Can you draw the plate that a pull solenoid hangs from? It lies on a printed nylon carrier in a damp hull, and the two must lift out together from above.

Measure x back from the solenoid's front face and y from its axis, in mm. The solenoid is 50 long and 36 wide, and weighs 0.25 kg. Its steel top is only 2 thick, with M4 threads at x = 11 and 39, y = 0, and the coil's winding lies 1 beneath it. The carrier has posts for 2.9 mm screws at x = 25, y = ±22.5. It also has two upright shoulders, 3 high, at y = ±18.6 to ±21.6, whose faces stand 0.2 in front of the solenoid's front face.

The solenoid pulls itself forward with up to 125 N in short pulses. Those screws bite in plastic, so keep that force off them. Quantity: 200 per year.

A flat plate does this, laser cut from 3 mm aluminium 5052, which stands damp air, and tumbled to take off the burrs. It needs no bend.

The thickness follows from the solenoid's screws. An M4 x 5 passes 3 mm of plate and 2 mm of steel, uses the whole thread and stops short of the coil.

The plate is 50 x 55 mm. Its front edge is flush with the solenoid's face, 0.2 mm behind the shoulders. The carrier holes are 4 mm for 2.9 screws, which leaves 0.55 mm all round. That is 0.35 mm more than the gap at the shoulders, and a printed carrier and a laser cut may be 0.3 mm out between them, so the shoulders take the pull before the screws do. Holes of 3.4 mm would leave only 0.05 mm more than the gap, and the screws might take the pull first. The screws' 5.5 mm heads still cover the 4 mm holes. Push the plate against the shoulders while you tighten these screws. At 125 N the edge bears on two areas of 3 x 3 mm, about 7 MPa. The width leaves 5 mm from each carrier hole's centre to the side. The solenoid's own holes are 4.4 mm, and the corners have a 3 mm radius.

The part in CadQuery (millimetres):

```python
"""Main solenoid plate. The solenoid's front face lies at x = 40.5, its axis at y = 0, and the plate's underside at z = 0."""

import cadquery as cq

POST_HOLE = 4  # wide enough that the plate meets the carrier's shoulders before its 2.9 screws
STROKE = 5
PLUNGER_S = 16.5
YOKE_PLATE_T = 3
length, width, nose, spring, screw, holes = 50, 36, 11, 8, 4, 28  # open frame in its catalogue size
SIDES = (1, -1)

face = PLUNGER_S + nose + spring + STROKE
middle = face + length / 2

yoke_screws = [(s * holes / 2, 0) for s in SIDES]
post_screws = [(0, s * (width / 2 + 4.5)) for s in SIDES]

sheet = (
    cq.Workplane("XY", origin=(middle, 0, 0))
    .rect(length, width + 2 * 9.5)
    .extrude(YOKE_PLATE_T)
    .edges("|Z")
    .fillet(3)
)

for points, d in ((yoke_screws, screw + 0.4), (post_screws, POST_HOLE)):
    sheet = sheet.cut(
        cq.Workplane("XY", origin=(middle, 0, 0))
        .pushPoints(points)
        .circle(d / 2)
        .extrude(YOKE_PLATE_T)
    )

result = sheet
```
